- Turns the arm of a camera robot through a right angle, from the elbow joint into the forearm.
- Axes: x is the elbow's, z the forearm's; they cross at the origin.
- Elbow joint: spigot Ø102 js6, 9.2 high, shoulder at x = 87. Twenty radial M4 threads lie 5.5 from the shoulder, the first 9° from +z. A 4 mm pin stands out 2.5 toward +z, 3.2 from the shoulder. A rubber band seals on Ø115 there.
- Forearm tube: Ø78 outside, bore 74.8 for 25.5 mm, starting at z = 96, bonded. A 4 mm cross pin sits at z = 108.5 on the +x side.
- Load: 180 N m about x at peak.
- A 3.2 mm harness with its plugs passes through.
- Room: the joint's housing begins at x = 89.
- 150 a year.

A hollow bend that shrinks from Ø115 to Ø78 can't be turned, and milling it from solid would waste most of the block. At 150 a year, a sand casting in A356 needs only a pattern and one core. The core runs out through both open ends, which hold it in the mould and leave a smooth way for the harness.

The bend's wall is 5.5 mm. The socket is milled to Ø102 H7, 9.6 deep, which leaves 6.5 mm round it for the countersunk screws. A keyway in it takes the pin.

The tube's seat is milled to Ø74.7 over 25 mm, for a thin film of adhesive. Cored to 65, it is the weakest section: 180,000 / 17,460 mm³ = 10 MPa, little for A356. The cross pin's hole lies on the +x side, where bending about x causes no stress.

The part in CadQuery (millimetres):

```python
"""Elbow bend."""

import cadquery as cq

FOREARM_ASIDE = -18  # the forearm's plane, beside the base axis
KEY_D = 4
KEY_SLIP = 4.1
KEY_OUT = 2.5
KEY_L = 8
KEYWAY_DEEP = 6
TUBE_BOND = 0.1
LEAD = 0.5  # lead-in chamfers
CLEAR = {3: 3.4, 4: 4.5, 5: 5.5, 6: 6.6, 8: 9, 10: 11}  # ISO 273 medium
SINK = 2.24  # ISO 10642 head over thread size
SUNK = 0.3  # radial screws lie this far under the skin

# the large joint's socket
SOCKET, SOCKET_D = 69, 115
SPIGOT_D, SPIGOT = 102, 9.2
RADIAL_M, RADIAL_COUNT, RADIAL_AT = 4, 20, 5.5

FORE_LAP = 25
FORE_END = 74.8
ELBOW_FACE = SOCKET - FOREARM_ASIDE
ELBOW_TOP, ELBOW_WALL = 96, 5.5
ELBOW_ROWS = [((72, 57.5), (72, -57.5)), ((64, 57.5), (48, -57)), ((56, 58), (18, -47)), ((49, 60), (-11, -25)),
              ((44, 65), (-31, 6)), ((41, 73), (-39, 40)), ((39.5, 84), (-39.5, 72)), ((39, 96), (-39, 96))]


def sunk_hole(m, depth, sunk=SUNK):
    """The room of a countersunk clearance hole below x = 0."""
    rim = SINK * m + 2 * sunk
    return (
        cq.Workplane("XY")
        .polyline([(0.5, 0), (0.5, (rim + 1) / 2), ((CLEAR[m] - rim) / 2, CLEAR[m] / 2), (-depth, CLEAR[m] / 2), (-depth, 0)])
        .close()
        .revolve(360, (0, 0), (1, 0))
    )


SOCKET_DEPTH = SPIGOT + 0.4
ELBOW_SOCKET = cq.Plane(origin=(ELBOW_FACE, 0, 0), xDir=(0, 0, 1), normal=(-1, 0, 0))
FORE_SEAT = FORE_END - TUBE_BOND  # what the forearm's tube is bonded on
ELBOW_MOUTH = 65


def elbow_body(wall=0):
    """The bend from the elbow's axis (x) to the forearm's (z), or the room inside it."""
    sections = []
    for (xi, zi), (xo, zo) in ELBOW_ROWS:
        across = cq.Vector(xi - xo, 0, zi - zo)
        plane = cq.Plane(origin=((xi + xo) / 2, 0, (zi + zo) / 2), xDir=across, normal=(-across.z, 0, across.x))
        sections.append(cq.Workplane(plane).circle(across.Length / 2 - wall).val())
    return cq.Workplane(obj=cq.Solid.makeLoft(sections))


def elbow_room():
    """The cored room."""
    start = ELBOW_ROWS[0][0][0]
    return (
        elbow_body(ELBOW_WALL)
        .union(cq.Workplane("YZ", origin=(start, 0, 0)).circle(SPIGOT_D / 2 - 2).extrude(ELBOW_FACE - start))
        .union(cq.Workplane("XY", origin=(0, 0, ELBOW_TOP)).circle(ELBOW_MOUTH / 2).extrude(FORE_LAP))
    )


def elbow_skin():
    start, high = ELBOW_ROWS[0][0]
    seat = (
        cq.Workplane("XY", origin=(0, 0, ELBOW_TOP))
        .circle(FORE_SEAT / 2)
        .extrude(FORE_LAP)
        .faces(">Z")
        .edges()
        .chamfer(LEAD)
    )
    return (
        elbow_body()
        .union(cq.Workplane("YZ", origin=(start, 0, 0)).circle(high).extrude(ELBOW_FACE - start))
        .union(seat)
    )


# the socket's bore with its lead-in
bore = (
    cq.Workplane("XY")
    .polyline([
        (ELBOW_FACE, 0),
        (ELBOW_FACE, SPIGOT_D / 2 + LEAD),
        (ELBOW_FACE - LEAD, SPIGOT_D / 2),
        (ELBOW_FACE - SOCKET_DEPTH, SPIGOT_D / 2),
        (ELBOW_FACE - SOCKET_DEPTH, 0),
    ])
    .close()
    .revolve(360, (0, 0), (1, 0))
)

# the room for a spigot's pin; it is open to the socket's face and doesn't break the skin
inner, outer = SPIGOT_D / 2 - KEY_D, SPIGOT_D / 2 + KEY_OUT
keyway = (
    cq.Workplane(ELBOW_SOCKET)
    .center((inner + outer) / 2, 0)
    .slot2D(outer - inner + KEY_SLIP, KEY_SLIP)
    .extrude(KEYWAY_DEEP)
)

# the radial screws' countersunk holes
screw = sunk_hole(RADIAL_M, (SOCKET_D - SPIGOT_D) / 2 + 1).val()
screws = (
    cq.Workplane(ELBOW_SOCKET)
    .workplane(offset=RADIAL_AT)
    .polarArray(SOCKET_D / 2, 180 / RADIAL_COUNT, 360, RADIAL_COUNT)
    .eachpoint(lambda loc: screw.moved(loc), True)
)

# the pin's hole in the forearm's seat
pin = (
    cq.Workplane("YZ", origin=(FORE_SEAT / 2 - KEY_L, 0, ELBOW_TOP + FORE_LAP / 2))
    .circle(KEY_D / 2)
    .extrude(KEY_L + 1)
)

result = elbow_skin().cut(elbow_room()).cut(bore).cut(keyway).cut(screws).cut(pin)
```
